This is the fixed terminal of the auxiliary contact that keeps a starter's mains contactor in. Each starter has two, so 40,000 a year. Zero is the middle of the contact bridge; y runs outwards, x across.

- Tip: 2.5 mm across, at y 4, pressed with 0.5 N.
- Wires: an M3 screw at y 36, with a 6.8 x 5.6 mm washer, clamps a ferrule on each side at 0.5 N m.
- Housing: supports in one plane at y 3 to 5, 31.2 to 32.8 and beyond 39, with 5.5 mm free behind. End stop at y 40.7. Room 7.5 mm wide, but 5.4 mm between the coil terminal's pillars, at y 11.4 to 13.2 and 17 to 22.
- A coil terminal's leg crosses that plane at x 0.6 to 2.6, y 13.1 to 13.9.
- A moving shutter reaches y 7.5, with its near face at x −2.1, or at 2.1 for the opposite terminal. The bridge's carrier moves through the plane too, and reaches y 2.

The circuit is 24 V DC and carries up to 5.4 A for 0.1 s.

All the supports lie in one plane, so the terminal is a flat brass strip, 0.8 mm thick and 38.1 mm long, from a progressive die.

An M3 thread in 0.8 mm of sheet has only 1.6 turns. A collar drawn 1 mm out behind makes it 1.8 mm, or 3.6 turns, for the 0.5 N m. The pad around it is 7.3 x 18.4 mm, so the whole washer has metal under it and presses on both ferrules.

The tip end is 3 mm wide and clears the shutter by 0.6 mm. The housing backs it right under the tip, so the contact force does not bend it.

Between tip and pad runs a neck 2.2 mm wide, set off-centre at x −2.3 to −0.1. That leaves 0.7 mm to the coil terminal's leg and 0.4 mm to its pillars. Its outer edge steps out only at y 8.5, past the shutter's end. The neck is the smallest section: 5.4 A / (2.2 x 0.8 mm) = 3.1 A/mm², for 0.1 s.

Only the pad guides the terminal in the housing, so it is larger than the washer needs. A pad of 7 x 9.3 mm would do for the washer, but the walls' draft widens the room to 7.63 mm at the sheet, and with 0.32 mm free on each side it could turn by 4° with the screw. That is enough to swing the neck by 1.6 mm, against the coil terminal's leg, and the tip end against the shutter. A push on a wire could also slide the terminal 0.5 mm inwards, against the carrier. So the pad is 7.3 mm wide, with 0.17 mm free on each side, and runs on to y 22.2, where the coil terminal's pillars stop it after 0.2 mm inwards. The housing's side walls take the screw's torque after a turn of 1.1°. The tip end then swings by 0.53 mm of its 0.6 mm, and the neck by 0.37 mm of the 0.4 mm to the pillars, so neither touches anything, but with less than 0.1 mm to spare. The neck could not take the torque: 500 N mm / (0.8 x 2.2² / 6 mm³) = 775 N/mm², more than brass stands.

CAD program (build123d, mm):

```python
"""Make contact: the flat terminal of the built-in auxiliary. With breaks = True it becomes a break contact's, stepped over the bridge.
x and y start at the middle of the bridge; z runs forward from the starter's mounting panel, so the sheet lies at z 65.5 to 66.3."""

from build123d import *

DRAFT = 0.5
STROKE, OVERTRAVEL = 5.5, 1.5
GAP = STROKE - OVERTRAVEL
SHUTTER_Y = 7.5
SHEET = 0.8
COLLAR_H = 1
AUX_TIP_Y = 4
AUX_TIP_T = 0.8
AUX_W = 3  # of the tip end
AUX_WINDOW = 8
AUX_RISE = SHEET + 2 * AUX_TIP_T + GAP  # from a make contact's seat to its bridge's sill
AUX_SEAT = 65.5
AUX_END = 40.6
AUX_RISER_Y = 15.5
AUX_SILL = AUX_SEAT + AUX_RISE
BREAK_BRIDGE = AUX_SILL + AUX_WINDOW - OVERTRAVEL  # front face of the break contact's bridge
AUX_SCREW_Y = 36
PILLAR_END = 22  # outer end of the coil terminal's pillars, which stop the pad
CUT, KEEP = Mode.SUBTRACT, Mode.INTERSECT
SIDE_VIEW = Plane.YZ


def drafted(sketch, start, end, mode, angle, plane):
    """Extrudes a sketch that has its full size at start, and narrows towards end."""
    neutral = plane.offset(start)
    with BuildPart() as body:
        extrude(neutral * sketch, end - start, dir=plane.z_dir)
        if angle:
            sides = [face for face in body.faces() if abs(face.normal_at().dot(plane.z_dir)) < 0.5]
            draft(sides, neutral, angle if end > start else -angle)
    add(body.part, mode=mode)


def prism(outline, start, end, mode=Mode.ADD, angle=DRAFT, plane=Plane.XY, corner=0):
    with BuildSketch() as shape:
        with BuildLine():
            Polyline(outline, close=True)
        make_face()
        if corner:
            fillet(shape.vertices(), corner)
    drafted(shape.sketch, start, end, mode, angle, plane)


def block(x0, x1, y0, y1, start, end, mode=Mode.ADD, angle=DRAFT, plane=Plane.XY, corner=0):
    prism([(x0, y0), (x1, y0), (x1, y1), (x0, y1)], start, end, mode, angle, plane, corner)


def post(x, y, d, start, end, mode=Mode.ADD, angle=DRAFT, plane=Plane.XY):
    with BuildSketch() as shape:
        with Locations((x, y)):
            Circle(d / 2)
    drafted(shape.sketch, start, end, mode, angle, plane)


def bent_strip(path, t, r, x0, x1):
    """Strip from x0 to x1 along a middle line of (y, z) points, with the inner radius r."""
    with BuildPart() as strip:
        with BuildSketch(SIDE_VIEW.offset(x0)):
            for side in (Side.LEFT, Side.RIGHT):
                with BuildLine():
                    FilletPolyline(path, radius=r + t / 2)
                    offset(amount=t / 2, side=side)
                make_face()
        extrude(amount=x1 - x0, dir=(1, 0, 0))
    add(strip.part)


def tapped_collar(y, seat):
    """M3 thread in a collar that is drawn out behind the sheet."""
    post(0, y, 3 + SHEET, seat, seat - COLLAR_H, angle=0)
    post(0, y, 3, seat - COLLAR_H, seat + SHEET, CUT, 0)


breaks = False

low, high, start = AUX_SEAT + SHEET / 2, BREAK_BRIDGE + 2 * AUX_TIP_T + SHEET / 2, AUX_TIP_Y - 1.5
pad = PILLAR_END + 0.2  # long, so that the housing's walls keep it straight
tip = [(-2.3, SHUTTER_Y + 1), (-AUX_W / 2, SHUTTER_Y + 1), (-AUX_W / 2, start), (AUX_W / 2, start), (AUX_W / 2, SHUTTER_Y + 3), (-0.1, SHUTTER_Y + 3)]
plan = [*tip, (-0.1, pad), (3.65, pad), (3.65, AUX_END), (-3.65, AUX_END), (-3.65, pad), (-2.3, pad)]
with BuildPart() as contact:
    if breaks:
        bent_strip([(1, high), (AUX_RISER_Y, high), (AUX_RISER_Y, low), (43, low)], SHEET, SHEET, -5, 5)
    else:
        block(-5, 5, 1, 43, AUX_SEAT, AUX_SEAT + SHEET, angle=0)
    prism(plan, 60, 90, KEEP, 0, corner=0.3)
    tapped_collar(AUX_SCREW_Y, AUX_SEAT)

result = contact.part
```
